A camera head on a small aircraft rolls endlessly about the flight axis. Its fork needs a shaft that also lets the cable through. Distances run aft from the front face of the front bearing.

- Two 8 × 16 × 5 bearings lie at 0 to 5 and 7 to 12 mm. A motor rotor follows at 12 to 17 and an encoder ring at 17 to 19, both with 8 mm bores and bonded on.
- A slip ring's rotor, 5 mm across, enters from behind as far as 17.5. There is room for the shaft up to 21.
- A fixed plate with a 14 mm hole lies from -1.5 to 0.
- The fork has an 11 mm bore from -3.5 to -18.4. One M2 screw comes through its wall at -15.4.
- Hard landings bend the shaft by about 2 N m at the front bearing. Motor torque peaks at 0.05 N m.
- Build rate: 200 a year, one each.

Cable and bearings squeeze the shaft from both sides. The bearings allow 8 mm outside and the slip ring wants 5 inside, which leaves a wall of 1.5. At the shoulder, 2 N m on that section (42 mm³) is 47 MPa, comfortable for 7075-T6.

The journal is 7.98 mm and 20 long, so bearings, rotor and ring slide on from behind and are bonded. Ahead of it the shaft steps up to 10 mm, which stops the front bearing on its inner ring only. It then widens to 10.96 for the fork and still passes the fixed plate's hole.

The fork's single screw threads into the wall of this thick nose, where there are 3 mm for an M2. It pins the fork both lengthwise and in turn.

The bore's front edge is flared by 0.8 mm so that it can't cut the cable. Journal and nose are turned in one chucking to run true, then anodised.

CAD program (build123d, mm):

```python
"""Roll shaft. A screw in its wall draws the fork onto it, and pins it along the axis and in turn.

z runs aft from the shaft's front end, 18.4 ahead of the front bearing's front face.
Sizes named _Y run aft from the head's tilt axis, 46.4 ahead of that face.
"""

from build123d import *

PLATE_T = 1.5
FORK_SCREW_Y = 31
JOURNAL = 7.98
CABLE_BORE = 5
CABLE_FLARE = 0.8
GIMBAL_PLATE_Y = 44.9
ROLL_L = 21
ROLL_NOSE_D, ROLL_NOSE_Y, ROLL_SHOULDER = 11, 28, 10
ALONG_Y = Vector(0, 1, 0)
CUT = Mode.SUBTRACT
ON_BASE = (Align.CENTER, Align.CENTER, Align.MIN)
ROLL_Y = GIMBAL_PLATE_Y + PLATE_T


def boss(starts, way, d, length, mode=Mode.ADD):
    with Locations([Plane(Vector(start), z_dir=way) for start in starts]):
        Cylinder(d / 2, length, align=ON_BASE, mode=mode)


def hole(starts, way, d, depth, lead=0):
    """Flat-ended holes, with a lead-in or countersink of 90 degrees."""
    boss(starts, way, d, depth, CUT)
    if lead:
        with Locations([Plane(Vector(start), z_dir=way) for start in starts]):
            Cone(d / 2 + lead, d / 2, lead, align=ON_BASE, mode=CUT)


def turned(profile, mode=Mode.ADD):
    """A (radius, z) outline revolved about z."""
    with BuildSketch(Plane.XZ) as half:
        with BuildLine():
            Polyline(profile, close=True)
        make_face()
    revolve(half.sketch, Axis.Z, mode=mode)


ROLL_COLLAR = ROLL_Y - ROLL_NOSE_Y
ROLL_SHAFT_L = ROLL_COLLAR + ROLL_L - 1
ROLL_NOSE_R = ROLL_NOSE_D / 2 - 0.02
ROLL_SHAFT_OUTSIDE = [(ROLL_NOSE_R - 0.5, 0), (ROLL_NOSE_R, 0.5), (ROLL_NOSE_R, ROLL_COLLAR - 1), (ROLL_SHOULDER / 2, ROLL_COLLAR), (JOURNAL / 2, ROLL_COLLAR),
                      (JOURNAL / 2, ROLL_SHAFT_L - 0.4), (JOURNAL / 2 - 0.4, ROLL_SHAFT_L)]
FORK_THREAD = (0, ROLL_NOSE_D / 2, FORK_SCREW_Y - ROLL_NOSE_Y)

with BuildPart() as part:
    turned([*ROLL_SHAFT_OUTSIDE, (CABLE_BORE / 2, ROLL_SHAFT_L), (CABLE_BORE / 2, CABLE_FLARE), (CABLE_BORE / 2 + CABLE_FLARE, 0)])
    hole([FORK_THREAD], -ALONG_Y, 2, ROLL_NOSE_D / 2)

result = part.part
```
